Design the underside of a cordless upright mouse; 200,000 are needed a year. Measure from the desk, with x toward the thumb and y toward the tail. The body above ends 6.5 mm up, on a rounded outline from x = -39.5 to 36.5 and y = -58 to 62. Four 2 mm screws hold it: upright at (5, -48) and (16, 49.5), and leaning 53 degrees from upright at (-27.3, -21) and (-14.5, 48). The leaning ones enter its bosses 5 mm up and rise toward -x, turned 5 degrees toward the nose. A 2 x 5 mm key on its rim, at (35, 25), needs a notch. A lens flange, 30 x 16 mm and centred at (4, -15), must lie 2.4 mm up, under a circuit board whose underside is 6.4 mm up. Behind the board go two AAA cells (up to 10.5 x 44.5 mm), pressed endwise by 5 N springs, and a USB receiver with a 12 x 4.5 x 12 mm plug. Both are reached through a door from below. The power switch's slider has a 4 x 5 mm nub at (-13, -32), which moves 1.5 mm toward the tail in a slot through the sole. The glide pads are 1 mm thick, and a hand may lean on the mouse with 20 N.

The lens height rules this piece. Glide pads in 0.2 mm recesses put the sole 0.8 mm above the desk, and a 1.6 mm floor brings its inside to 2.4 mm, where the lens sits in a low rim with 0.15 mm play.

So many seats in one piece call for moulding; I choose ABS with a matt grain. Two posts, 4.2 mm across with 1.7 mm pilot holes, carry the board at 6.4 mm. The cells lie side by side under a twin barrel with 11.6 mm bores and 1.5 mm walls, which follows them and saves room above their flanks. Slots at its ends take the contacts. Ramped ledges keep the cells in with the door off, yet let them be lifted out.

Four tapered ribs grip the receiver's plug lightly. The leaning screws get pockets cut square to their axes, open below for the driver. The moulding gate sits in a 0.8 mm deep well, so its scar can't scratch the desk.

CAD program (build123d, mm):

```python
"""Base."""

from math import cos, pi, radians, sin, tan
from build123d import *

CUT = Mode.SUBTRACT
STANDING = (Align.CENTER, Align.CENTER, Align.MIN)
DRAFT = 1
RIB_DRAFT = 0.6
PLAY = 0.2
RIB = 1.2
GATE_D = 1.4
PILOT = 1.7
CLEAR = 2.3
BOSS = 4.2
HEAD_ROOM = 4.6
RIM, HEIGHT, PEAK_Y, LEAN = 6.5, 72.5, 16, 6
ROWS = [(RIM, -58, 62, 36.5, 25, 39.5, -1.5),
        (20, -55, 58, 33.5, 15, 34, 10),
        (38, -44.5, 49, 24, 8.5, 27, 16),
        (58, -21.5, 36, 15, 7.5, 16.5, 18),
        (HEIGHT, PEAK_Y, PEAK_Y, 0, PEAK_Y, 0, PEAK_Y)]
WALL = 2
LIP_L = 0.8
SEAT_T = 1.5
LEG_SCREWS = [(5, -48), (16, 49.5)]
SLANT_SCREWS = [(-27.3, -21, 5), (-14.5, 48, 5)]
RIM_KEY = Pos(35, 25, RIM)
RIM_KEY_SIZE = (2, 5)
RIM_GATE = (1.5, 3)
SLOPE = 53
YAW = 5
SOLE, CHAMFER, FOOT_T, FRONT_FOOT_Y = 0.8, 4.2, 1, -39
BASE_OUTSIDE = [(SOLE, CHAMFER), (5.3, 0.4), (RIM, 0.1)]
FLOOR = 2.4  # reference plane of the sensor's lens
BASE_LIP, BASE_INSIDE, BASE_GATE = [(RIM, 1.4), (RIM + 0.6, 1.8)], [(FLOOR, 5.4), (5.6, 2.8), (8, 2.7)], (-19, -5)
REAR_FOOT_Y, SIDE_FOOT, SIDE_FEET = 44, (22, 7), [Pos(-30.3, 3) * Rot(Z=90), Pos(21.8, -12) * Rot(Z=76)]
BAY, BAY_L, BAY_W, BAY_H, BAY_WALL, BAY_WINDOW = Pos(3, 22.5), 51, 23.6, 13, 1.5, 5.8
CELL_ROOM = 11.6
CELL_Y = 5.7
CELL_Z = 7.4
CELL_NOTCH = 7
CELL_RAMP = 27
PLATE_T = 0.5
PLATE_GRIP = 0.8
DIVIDER = 1.2
DOOR, DOOR_SIZE, DOOR_T, LEDGE = BAY * Pos(0, -3.5), (52, 36), 1.2, 3.4
TONGUES = (-13, 13)
TONGUE_L = 3
TONGUE_ROOM = (6.4, 6.8)
PIVOT_D = 1.6
LATCH_X = -9
LATCH_W = 10
NAIL = 2.7
RECEIVER, RECEIVER_CAP = Pos(14.5, 5.8, SOLE + DOOR_T), (14.4, 6.4, 6.5)
POCKET, POCKET_SIZE = RECEIVER * Pos(0, 1.5), (24.5, 10)  # it opens into the bay: finger room for the receiver and for the front cell
USB, USB_GRIP = (12, 4.5, 12), 4  # USB-A plug
SENSOR = (-1, -15)
LENS_X = 5
LENS_SIZE = (30, 16)
BOARD_Z = 6.4
BOARD_SCREWS = [(-20.5, -13), (16, -28)]
SOCKET_POSTS = [(-6.3, -3.3), (11.3, -3.3)]
POWER = (-13, -32)
POWER_STROKE = 1.5
NUB = (4, 5)
LENS = Pos(*SENSOR, FLOOR)
SLANT_SEATS = [Pos(*at) * Rot(Z=YAW - 90) * Rot(X=SLOPE + 180) for at in SLANT_SCREWS]  # seats of the leaning screws, which draw the body above down and in
DOOR_FRONT, PIVOT = DOOR * Pos(LATCH_X, -DOOR_SIZE[1] / 2), DOOR * Pos(0, DOOR_SIZE[1] / 2 + TONGUE_L, SOLE + PIVOT_D / 2)
TONGUE_WINDOWS = [PIVOT * Pos(x, -0.9) for x in TONGUES]
BAY_ENDS = [BAY * Rot(Z=turn) * Pos(BAY_L / 2) for turn in (0, 180)]
BRIDGE_W, END_W = BAY_W + 2 * PLATE_GRIP, 2 * CELL_Y - DIVIDER
PLATES = [BAY_ENDS[abs(side)] * Pos(0, side * CELL_Y, LEDGE) * Rot(Z=-90) * Rot(X=90) for side in (0, 1, -1)]


def section(row, c, s):
    """The point of a row's outline in the direction (s, c)."""
    z, nose, tail, thumb, thumb_y, finger, finger_y = row
    mix, mid = (1 + s) / 2, (nose + tail) / 2
    return (s * (finger + mix * (thumb - finger)) + (z - RIM) * tan(radians(LEAN)),
            mid + c * (tail - mid) + s * s * (finger_y + mix * (thumb_y - finger_y) - mid), z)


def block(at, size, height, r=0, mode=Mode.ADD, draft=DRAFT, grow=0):
    """A pad or pocket that narrows away from its place; it hangs from it if the height is negative."""
    length, width = size[0] + 2 * grow, size[1] + 2 * grow
    with BuildPart() as pad:
        with BuildSketch():
            RectangleRounded(length, width, r) if r else Rectangle(length, width)
        extrude(amount=abs(height), taper=draft)
    add(at * Rot(X=180 * (height < 0)) * pad.part, mode=mode)


def peg(at, d, height, mode=Mode.ADD, draft=0):
    """A round boss or hole that is d across at its place and widens away from it."""
    with Locations(at * Rot(X=180 * (height < 0))):
        if draft:
            Cone(d / 2, d / 2 + abs(height) * tan(radians(draft)), abs(height), align=STANDING, mode=mode)
        else:
            Cylinder(d / 2, abs(height), align=STANDING, mode=mode)


def pilot(at, depth):
    peg(at, PILOT, depth, CUT, -RIB_DRAFT)


def closed(points):
    return Face(Wire([Edge.make_spline(points, periodic=True, parameters=list(range(len(points) + 1)))]))


def footprint(z, inset):
    _, nose, tail, thumb, thumb_y, finger, finger_y = ROWS[0]
    row = (RIM, nose + inset, tail - inset, thumb - inset, thumb_y, finger - inset, finger_y)
    return closed([Vector(*section(row, cos(k * pi / 16), -sin(k * pi / 16))[:2], z) for k in range(32)])


def stack(steps):
    return Solid.make_loft([footprint(*step).outer_wire() for step in steps], ruled=True)


def square_hole(seat):
    """It runs along its screw, at a slant to the draw: core and cavity each form half, and meet on its diagonal."""
    block(seat * Pos(Z=-PLAY), (CLEAR, CLEAR), SEAT_T + 2 * PLAY, mode=CUT, draft=0)


def foot(y, play=0):
    with BuildPart() as pad:
        with BuildSketch() as plan:
            add(footprint(0, CHAMFER + 1 - play))
            split(bisect_by=Plane((0, y, 0), z_dir=(0, y, 0)).offset(-play))
            fillet(plan.vertices().filter_by(lambda v: abs(v.Y - y) < 1), 3 + play)
        extrude(amount=FOOT_T)
    return pad.part


def make_side_foot(play=0):
    with BuildPart() as pad:
        with BuildSketch():
            SlotOverall(*(side + 2 * play for side in SIDE_FOOT))
        extrude(amount=FOOT_T)
    return pad.part


def vault(wall):
    """The twin barrel over the cells."""
    r = CELL_ROOM / 2 + wall
    with BuildPart() as barrel:
        with BuildSketch(Plane.YZ), Locations((0, CELL_Z)):
            Rectangle(2 * CELL_Y, 6)
            Trapezoid(2 * (CELL_Y + r) + 0.3, CELL_Z - SOLE - wall, 90 - DRAFT, align=(Align.CENTER, Align.MAX))
            with GridLocations(2 * CELL_Y, 0, 2, 1):
                Circle(r)
        extrude(amount=(BAY_L - BAY_WINDOW) / 2, both=True)
    return BAY * barrel.part


def contact_slots():
    """The open ends of the bay, with the grooves that grip the contacts, and the ramps of the ledges."""
    with BuildPart() as slots:
        for end in BAY_ENDS:
            block(end * Pos(-PLATE_T / 2 - BAY_WINDOW / 2, 0, BAY_H + 2), (BAY_WINDOW, BAY_W + 0.2), LEDGE - BAY_H - 2, draft=RIB_DRAFT)
            block(end * Pos(-BAY_WINDOW / 2 - 0.8, 0, LEDGE), (3, BAY_W - 1), SOLE + DOOR_T - LEDGE, draft=CELL_RAMP)
        for y in (-2 * CELL_Y, 0, 2 * CELL_Y):  # lips beside the end contacts, whose domes stand nearly as far out
            block(BAY_ENDS[1] * Pos(0, y), (3.2, DIVIDER + 2 * PLATE_GRIP), BAY_H + 3, mode=CUT, draft=RIB_DRAFT)
        for place, width in zip(PLATES, (BRIDGE_W, END_W, END_W)):
            with BuildSketch(Plane(place * Rot(Y=-90))):
                Polygon((0, 0), (PLATE_T, 0), (PLATE_T + 0.15, BAY_H), (-0.15, BAY_H), align=None)
            extrude(amount=width / 2, both=True)
    return slots.part


def gable(seat, wall):
    """The pocket in the sole for a slanting screw and its driver, or the wall round it."""
    with BuildPart() as pocket:
        block(Pos(seat.position.X, seat.position.Y, SOLE + wall) * Rot(Z=YAW), (30, HEAD_ROOM + PLAY), 12, grow=wall)
        split(bisect_by=Plane(seat).offset(SEAT_T * (1 - wall / RIB)))
        split(bisect_by=Plane(seat * Rot(X=90)).offset(HEAD_ROOM / 2 + wall), keep=Keep.BOTTOM)
    return pocket.part


with BuildPart() as base:
    add([stack(BASE_OUTSIDE), stack(BASE_LIP)])
    add(stack(BASE_INSIDE), mode=CUT)
    block(RIM_KEY, (2 * WALL, RIM_KEY_SIZE[1]), LIP_L, mode=CUT, draft=0, grow=PLAY)
    block(RIM_KEY, RIM_GATE, -PLAY, mode=CUT, grow=PLAY)  # room for the gate scar on the body's key
    for seat in SLANT_SEATS:
        add(gable(seat, RIB))
        add(gable(seat, 0), mode=CUT)
        square_hole(seat)
    for at in LEG_SCREWS:
        peg(Pos(*at, RIM), HEAD_ROOM + 2 * RIB, FLOOR - RIM - 0.5, draft=DRAFT)
        peg(Pos(*at, RIM - SEAT_T), HEAD_ROOM, -RIM, CUT, DRAFT)
        peg(Pos(*at, RIM), CLEAR, -RIM, CUT)
    for at in BOARD_SCREWS:
        peg(Pos(*at, BOARD_Z), BOSS, FLOOR - BOARD_Z, draft=DRAFT)
        pilot(Pos(*at, BOARD_Z), SOLE + 1 - BOARD_Z)
    for at in SOCKET_POSTS:  # they back the board while the ribbons are plugged in
        peg(Pos(*at, BOARD_Z), 2, FLOOR - BOARD_Z, draft=DRAFT)
    add([foot(FRONT_FOOT_Y, PLAY), foot(REAR_FOOT_Y, PLAY), *(place * make_side_foot(PLAY) for place in SIDE_FEET)], mode=CUT)
    peg(Pos(*BASE_GATE, FLOOR), 8, SOLE)  # the gate's stub stands in a well, off the desk
    peg(Pos(*BASE_GATE, 2 * SOLE), 5, -SOLE, CUT)
    peg(Pos(*BASE_GATE, SOLE), GATE_D, SOLE)
    # Lens seat and slider slot
    block(LENS * Pos(LENS_X), LENS_SIZE, 1, 2, grow=RIB)
    block(LENS * Pos(LENS_X, 0, 1), LENS_SIZE, -1, 1, CUT, grow=0.15)
    block(Pos(*SENSOR) * Pos(2), (13, 7), FLOOR, 3, CUT)
    block(Pos(*POWER) * Pos(0, POWER_STROKE / 2), (NUB[0], NUB[1] + POWER_STROKE), FLOOR, mode=CUT, draft=0, grow=PLAY)
    # Cell bay and receiver pocket
    block(DOOR * Pos(Z=FLOOR), DOOR_SIZE, LEDGE - FLOOR, 4.7, grow=BAY_WALL + PLAY)
    add(vault(BAY_WALL))
    block(POCKET, POCKET_SIZE, RECEIVER_CAP[2] + BAY_WALL, 2, grow=BAY_WALL)
    block(RECEIVER, USB, RECEIVER_CAP[2] + USB_GRIP, 1, grow=BAY_WALL)
    for end in BAY_ENDS:
        block(end * Pos(-2.8, 0, FLOOR), (9, BAY_W + 4.2), BAY_H - FLOOR, 0.8)
    add([vault(0), contact_slots()], mode=CUT)
    for y in (-CELL_Y, CELL_Y):  # a cell's shoulder rests on the ramp of a notched ledge, and rides over it when lifted
        block(BAY * Pos(0, y), (BAY_L - 2 * PLATE_T, CELL_NOTCH), LEDGE, mode=CUT, draft=0)
    block(RECEIVER, USB, RECEIVER_CAP[2] + USB_GRIP, mode=CUT, grow=0.35)
    for x, y in ((1, 0), (0, 1), (-1, 0), (0, -1)):  # tapered ribs grip the plug lightly, and the door keeps it in
        peg(RECEIVER * Pos(x * (USB[0] + 1.06) / 2, y * (USB[1] + 1) / 2, RECEIVER_CAP[2]), 0.8, USB_GRIP, draft=2)
    block(POCKET, POCKET_SIZE, RECEIVER_CAP[2] + PLAY, 1, CUT)
    # Door recess, with barred windows for its tongues and a window and nail notch for its latch
    block(DOOR_FRONT * Pos(Z=FLOOR), (LATCH_W, 2 * NAIL), LEDGE - FLOOR, 2, grow=BAY_WALL)
    block(DOOR_FRONT, (LATCH_W, 2 * NAIL), SOLE + DOOR_T, 1, CUT, 0)
    block(DOOR * Pos(0, PLAY), (DOOR_SIZE[0], DOOR_SIZE[1] + 2 * PLAY), SOLE + DOOR_T, 3.2, CUT, 0, PLAY)
    for x, window in zip(TONGUES, TONGUE_WINDOWS):
        block(window * Pos(Z=-PIVOT_D), TONGUE_ROOM, LEDGE, mode=CUT, draft=0)
        peg(PIVOT * Pos(x - TONGUE_ROOM[0] / 2) * Rot(Y=90), PIVOT_D, TONGUE_ROOM[0])
    block(DOOR_FRONT * Pos(0, 3), (LATCH_W + 1, 6), LEDGE, mode=CUT, draft=0, grow=PLAY)

result = base.part
```
